An air channel in the underside of a titanium wafer paddle has to be closed from below, without anything standing out of that face. Take the wrist's air outlet as datum, on the channel's centre line. The channel is 8 mm wide with round ends, centred at the datum and 53 mm ahead, and its roof is 1.2 mm above the underside. Round it lies a recess 0.6 mm deep and 18.4 mm wide, from 9.2 mm behind the datum to 62.2 mm ahead, with corner radii of 4.2 mm behind and 8.2 mm in front. An O-ring of 10 mm bore and 1.5 mm section presses up round the datum, and air must pass inside it. The channel runs at 70 kPa below room pressure and the paddle reaches 200 °C. The yearly need is 200.

Titanium grade 2 expands with the paddle, so heat doesn't shear the joint. The part is flat, and a laser cuts it from 0.5 mm sheet with no tooling. That thickness leaves 0.1 mm of the recess for glue and 0.7 mm of height for air.

Across the 8 mm channel, suction bows the strip by 5 x 0.07 x 8⁴ / (384 x 105,000 x 0.0104) = 0.003 mm, which doesn't narrow the passage. Suction and the O-ring both push it onto the ledge.

The outline is 71 x 18 mm, with 0.2 mm of play all round. Its corners are 8 mm at one end and 4 mm at the other, so the strip can't be fitted end for end. The 3 mm inlet passes 7.1 mm², more than the channel's 5.6 mm², and leaves 3.5 mm of flat metal between its edge and the O-ring.

The model, in CadQuery:

```python
"""Cover strip."""

import cadquery as cq

BORE_X = 18.5
PORT_X = -28.75
PORT_PITCH = (11.5, 5)
CHANNEL_W = 8
LEDGE_W = 5  # the cover strip's lap all round the channel
COVER_T = 0.5
COVER_RADII = (8, 4)  # at the ports and at the inlet, so that it goes in one way only
INLET_D = 3
PORT_FAR_X = PORT_X - PORT_PITCH[0] / 2
CHANNEL_L = BORE_X - PORT_FAR_X  # between the centres of its ends
COVER_W = CHANNEL_W + 2 * LEDGE_W

# Thin sheet with the inlet at its origin
result = (
    cq.Workplane("XY")
    .center(-CHANNEL_L / 2, 0)
    .rect(CHANNEL_L + COVER_W, COVER_W)
    .extrude(COVER_T)
    .edges("|Z")
    .edges("<X")
    .fillet(COVER_RADII[0])
    .edges("|Z")
    .edges(">X")
    .fillet(COVER_RADII[1])
    .faces(">Z")
    .workplane(origin=(0, 0, 0))
    .hole(INLET_D)
)
```
